- Draws the moving jaw of a bench vise inward, and is turned by a sliding rod through its head.
- Datum: the head's shoulder, which pushes on the jaw.
- Jaw: 14.5 mm hole; inner face 15.5 mm behind the shoulder. Under the shoulder is a hardened washer with a 15 mm bore.
- On the shank inside the jaw: a spring 22 mm long as fitted, a 2.5 mm washer with a 15 mm bore, and a DIN 6799 clip, size 12.
- Fixed nut: Tr14 x 3, right-hand, 30 mm long. It works between 58.6 mm and 213.6 mm behind the shoulder.
- Room behind: 239 mm.
- Rod: 11.1 mm, with 14 mm knobs. They must clear a ridge on the jaw, 5.5 mm in front of the shoulder.
- Loads: 29.6 N m on the head, 12.7 kN of tension.
- Greased; damp air. 10,000 a year.

Tension and torque meet in the thread's core. At 10.5 mm it carries 147 MPa of tension and, with its share of the torque, about 190 MPa combined. Cold-drawn C45 leaves room for overload.

I turn head and shank from one 13/16 in bar, so there is no joint in the load path. The 20.6 mm head gives a 145 mm² ring on the washer. That is 88 MPa at full pull, so this face must stay greased. An 11.5 mm cross hole leaves 4.6 mm of steel each side, and its mouths open to 14 mm. It sits 18.5 mm from the shoulder, which keeps the knobs 6 mm off the ridge.

The thread runs from 54 to 217 mm, past the nut's working range at both ends, and runs out in the full shank without a relief groove. The clip's groove, 12 mm across, is thicker than the thread's core and so is not the weak point. Zinc plating keeps off damp.

The model, in CadQuery:

```python
"""Lead screw. The head's shoulder is z = 0. The thread runs out in the full shank."""

from math import radians, tan
import cadquery as cq

FACE_Y = 37.5
CHANNEL_Y = 22
HEAD_D = 13 / 16 * 25.4
HEAD_L = 31.5
HEAD_EDGE = 0.5
THRUST_EDGE = 0.2
HANDLE_AT, HANDLE_HOLE, HANDLE_MOUTH = 18.5, 11.5, 14
SCREW_D, PITCH, FLANK, ROOT_GAP, ROOT_W = 14, 3, 15, 0.25, 1  # ISO 2904 Tr14 x 3, 7H/7e
SCREW_L, SHANK_L, SCREW_TIP = 217, 54, 2
GROOVE_D = 12
GROOVE_W = 1.35
CLIP_T = 1.3
WASHER_T = 2.5
SPRING_L = 22
ROOT_D = SCREW_D - PITCH - 2 * ROOT_GAP
SPRING_AT = FACE_Y - CHANNEL_Y
CLIP_AT = SPRING_AT + SPRING_L + WASHER_T + CLIP_T


def thread_groove():
    """One right-handed turn of the trapezoidal groove."""
    root, mouth = ROOT_D / 2, SCREW_D / 2 + ROOT_GAP
    mouth_w = ROOT_W + 2 * (mouth - root) * tan(radians(FLANK))
    helix = cq.Wire.makeHelix(PITCH, PITCH, root)
    return (
        cq.Workplane("XZ")
        .polyline([(root, -ROOT_W / 2), (mouth, -mouth_w / 2), (mouth, mouth_w / 2), (root, ROOT_W / 2)])
        .close()
        .sweep(helix, isFrenet=True)
    )


def cross_hole_mouths(z, across):
    """Where a handle's hole leaves a round head."""
    return [
        cq.Workplane("ZX", origin=(0, across / 2, z)),
        cq.Workplane("XZ", origin=(0, -across / 2, z)),
    ]


screw = (
    cq.Workplane("XZ")
    .polyline([
        (0, -SCREW_L),
        (SCREW_D / 2 - SCREW_TIP, -SCREW_L),
        (SCREW_D / 2, -SCREW_L + SCREW_TIP),
        (SCREW_D / 2, -CLIP_AT),
        (GROOVE_D / 2, -CLIP_AT),
        (GROOVE_D / 2, -CLIP_AT + GROOVE_W),
        (SCREW_D / 2, -CLIP_AT + GROOVE_W),
        (SCREW_D / 2, 0),
        (HEAD_D / 2 - THRUST_EDGE, 0),
        (HEAD_D / 2, THRUST_EDGE),
        (HEAD_D / 2, HEAD_L - HEAD_EDGE),
        (HEAD_D / 2 - HEAD_EDGE, HEAD_L),
        (0, HEAD_L),
    ])
    .close()
    .revolve(360, (0, 0, 0), (0, 1, 0))
)

groove = thread_groove().val()
thread = (
    cq.Workplane("XY")
    .pushPoints([(0, 0, -z) for z in range(SHANK_L + PITCH, SCREW_L + 2 * PITCH, PITCH)])
    .eachpoint(lambda loc: groove.moved(loc))
)
screw = screw.cut(thread)

for mouth in cross_hole_mouths(HANDLE_AT, HEAD_D):
    screw = screw.copyWorkplane(mouth).cskHole(HANDLE_HOLE, HANDLE_MOUTH, 90, depth=HEAD_D / 2)

result = screw.solids(">Z")
```
